The tower of a desktop solar tracker turns on a servo whose plain bush binds once the tower leans 1.4°. Small supports under the tower's disc must catch it first.

- Four supports, 90° apart, each centred 23.5 mm from the turning axis.
- Each stands in a slot of 3.25 × 6.25 mm in a 3 mm deck, the long side across the radius.
- The disc's underside runs 6.5 mm above the deck's top face and turns through 180°. It must run free when the tower is upright.
- Deck and disc come from sheet whose thickness varies from lot to lot. The deck's underside and the disc's top face keep their heights.
- Load: about 1.2 N, sliding, when the tower leans.
- 12,000 a year, for dry indoor use.

What matters here is the height. At 6.25 mm the support leaves 0.25 mm under the disc. Its outer face is 25 mm from the axis, so the disc lands at 0.25 / 25, or 0.6°. Leaning between two supports, the lever is 17.7 mm and the angle 0.8°. Both come well before 1.4°.

I cut it from 3 mm plywood by laser, so the height can be reset for each lot of sheet: a thicker deck and disc both eat into the gap.

The top is an arc of 11.5 mm diameter. As it turns, the disc slides over the crest and meets no corner that could catch. The flat shoulders either side of the tab sit on the deck and set the height. The tab is 6 mm wide and 3 mm long, with 0.4 mm chamfers to start it in the slot.

The part in OpenSCAD (millimetres):

```openscad
// Glider, drawn lying flat: +y is up, y = 0 is the deck's top face, and z runs through the sheet.

$fn = 96;

PLY = 3;
LEAD_IN = 0.4;  // chamfer on the corners of a tab
FOOT_H = 8;
DECK_PILLAR_H = 18;
BASE_TOP = FOOT_H + PLY;
SERVO_EAR_T = 2.5;
SERVO_UP = 6.8;
SERVO_COLLAR_H = 4;
SPLINE_H = 3;
SPLINE_TOP = SERVO_UP + SERVO_COLLAR_H + SPLINE_H;
HORN_WEB = 1.2;
HORN_TOP = SPLINE_TOP + HORN_WEB;
DECK_Z = BASE_TOP + DECK_PILLAR_H;
PAN_SERVO_Z = DECK_Z - SERVO_EAR_T;
DISC_TOP = PAN_SERVO_Z + HORN_TOP;  // the horn lies flush in the disc
GLIDER_D = 11.5;
GLIDER_TAB = 6;
GLIDER_GAP = 0.25;  // running play: the turntable lands at 0.6 to 0.8 degrees of lean, before the servo's bush binds at 1.4
GLIDER_H = DISC_TOP - PLY - GLIDER_GAP - (DECK_Z + PLY);  // follows PLY, which is set to each lot of sheet

// A tab that points to +y.
module tab(width, length = PLY) {
    polygon([
        [-width / 2, 0],
        [width / 2, 0],
        [width / 2, length - LEAD_IN],
        [width / 2 - LEAD_IN, length],
        [-width / 2 + LEAD_IN, length],
        [-width / 2, length - LEAD_IN]
    ]);
}

module glider() {
    linear_extrude(height = PLY)
        union() {
            intersection() {
                translate([0, GLIDER_H - GLIDER_D / 2])
                    circle(d = GLIDER_D);
                translate([-GLIDER_D, 0])
                    square([2 * GLIDER_D, GLIDER_D]);
            }
            rotate(180)
                tab(GLIDER_TAB);
        }
}

glider();
```
